- Presses a gate contact onto a silicon wafer, independently of the main clamp: 150 to 450 N wanted.
- It surrounds a copper stem of 52 mm diameter with a 0.2 mm root radius at its shoulder.
- Upper seat: that shoulder, out to 56 mm diameter.
- Lower seat: a flat steel ring, 52.2 mm inside and 60.4 mm outside, 1.1 mm below the shoulder when the cell is closed.
- The contact ring to be pressed lies under that seat, between 56 and 60 mm diameter.
- It goes in through a 62.4 mm bore.
- Heights may vary by about 0.1 mm either way.
- Static load for the life of a sealed cell, in nitrogen; 3,000 a year.

With 1.1 mm of height there is no room for coils, so I choose a single disc spring. Its two edges also put the force where it is wanted. The inner edge, 52.4 mm across, bears on the shoulder just outside the root radius. The outer edge, 59.2 mm, stands over the contact ring.

The sheet is 0.8 mm with a cone of 0.7 mm, so it is 1.5 mm tall when free and closes by 0.4 mm. The disc-spring formula then gives about 310 N. A height error of 0.1 mm either way gives roughly 250 to 355 N, well inside the range.

Type 420 stainless can be hardened, which a spring under lifelong load needs. The blank is laser cut from annealed strip, coned in a simple press tool and hardened between cones that hold its shape. The shallow cone forms in one stroke.

The part in CadQuery (millimetres):

```python
"""Gate spring, drawn free and upside down: the stem's shoulder lies at z = 0, and the lower seat is towards +z.

A disc spring: its inner edge bears on the shoulder, its outer edge stands over the contact ring.
"""

import cadquery as cq

POLE_ROOT_R = 0.2
STEM_D = 52
SPRING_D = 59.2
SPRING_T = 0.8
SPRING_CONE = 0.7
SPRING_BORE = STEM_D + 2 * POLE_ROOT_R

inner, outer = SPRING_BORE / 2, SPRING_D / 2
result = (
    cq.Workplane("XZ")
    .polyline([(inner, 0), (outer, SPRING_CONE), (outer, SPRING_CONE + SPRING_T), (inner, SPRING_T)])
    .close()
    .revolve(360, (0, 0, 0), (0, 1, 0))
)
```
